Two chain pulleys ride on top of a lift ram, one each side of a crosshead. We need the fixed shaft that carries both.

The crosshead is 166 wide, with a reamed 25 mm hole right through, and a set screw grips the shaft at the middle. Outward from each crosshead face come a 2 mm spacer, then a pulley on two ball bearings, each 25 in the bore and 15 wide. A DIN 471 circlip, 25 x 1.2, keeps each pulley on.

The ram pushes with at most 26.5 kN, shared by the pulleys. The shaft doesn't turn. Nothing limits the room beyond the circlips. The trucks work indoors, and we build 120 a year, each with one shaft.

The bending is worst where the shaft leaves the crosshead. Each pulley's middle is 2 + 15 = 17 outside that face, and carries 13.25 kN: 225 N m. On 25 mm that is 225,000 / 1,534 = 147 MPa. Should one chain go slack, the other pulley takes it all and the stress doubles to 294 MPa. That case is why I choose 42CrMo4.

The shaft is plain, 0.02 under 25, so that it slides through the crosshead and the bearings. The circlip grooves start 115 from the middle: 83 + 2 + 30. They are 1.3 wide and 23.9 at the root, and lie outside the loaded length, so they don't weaken it.

Overall length is 242, which leaves 4.7 beyond each groove, with a 1 mm chamfer. It is turned against the tailstock, grooved and parted off.

CAD program (CadQuery, mm):

```python
"""Pulley shaft."""

import cadquery as cq

CROSSHEAD = (50, 166, 80)
SHAFT_D, SHAFT_HALF, SPACER_T, CLIP_T = 25, 121, 2, 1.2
BEARINGS = {"696": (6, 15, 5), "6001": (12, 28, 8), "6004": (20, 42, 12), "6205": (25, 52, 15)}


def clip_groove():
    """Where the DIN 471 circlips sit on the pulley shaft."""
    return CROSSHEAD[1] / 2 + SPACER_T + 2 * BEARINGS["6205"][2]


d, root, z = SHAFT_D - 0.02, 23.9, clip_groove()
groove = cq.Workplane("XY", origin=(0, 0, z)).circle(SHAFT_D).circle(root / 2).extrude(CLIP_T + 0.1)

result = (
    cq.Workplane("XY")
    .cylinder(2 * SHAFT_HALF, d / 2)
    .faces("|Z")
    .edges()
    .chamfer(1)
    .cut(groove)
    .cut(groove.mirror("XY"))
)
```
